A circuit breaker's closing spring is pressed between two pivoting eyes, one on a crank and one on a fixed bar, and a rod sliding in a tube has to keep the two eyes in line while their distance changes between 191 and 241 mm. Counted from the crank pin's axis, the rod's eye ends at 28 mm in a flat face with an M12 thread; on it lies an 11 mm thick spring seat with a 12.5 mm bore, to be held against the eye; and the tube, bored 16 mm, has its mouth at 52 to 102 mm and its floor at 144 to 194 mm. The spring's 4.9 kN passes through seats and eyes, not through the rod, which works indoors at -25 to 40 °C for 10,000 operations; yearly need, 800.

Without a guide, a spring between two pivoting eyes would fold sideways. The rod only has to stay straight and stay in the tube, so its length matters more than its strength. It is turned from C45 bar.

From the seat's face, 39 mm from the crank pin, the rod reaches 100 mm, to 139 mm. With the eyes furthest apart it is still 37 mm deep in the tube, over twice its diameter. With them closest it stops 5 mm short of the tube's floor. A rod more than 5 mm longer would strike it.

The diameter is 15.9 mm, which leaves 0.1 mm in the bore, and a 1 mm chamfer leads it in.

At the other end a 12 mm stud, 24 mm long, passes through the seat and 13 mm into the eye. The shoulder above it clamps the seat, so no further fastener is needed. But every closing shakes the stud, so it goes in with medium threadlocker: three turns loose, at 1.75 mm each, would bring the rod 5.25 mm forward and onto the tube's floor. A 4 mm cross hole 6 mm from the shoulder takes a tommy bar for tightening. The tube's mouth never comes nearer than 13 mm to the shoulder, so the hole stays outside it.

The part in CadQuery (millimetres):

```python
"""Strut rod. Screwed into its eye with a tommy bar; its shoulder, on z = 0, clamps the seat."""

import cadquery as cq

STRUT_D = 16
STRUT_L = 100
STRUT_STUD = 24
TOMMY_D = 4


def cross_hole(d, z, length=140):
    """A hole across the Z axis, along X."""
    return cq.Workplane("YZ", origin=(0, 0, z)).circle(d / 2).extrude(length / 2, both=True)


rod = cq.Workplane("XY").circle((STRUT_D - 0.1) / 2).extrude(STRUT_L)
stud = cq.Workplane("XY").circle(12 / 2).extrude(-STRUT_STUD)

result = (
    rod.union(stud)
    .faces("<Z or >Z")
    .edges()
    .chamfer(1)
    .cut(cross_hole(TOMMY_D, 6))
)
```
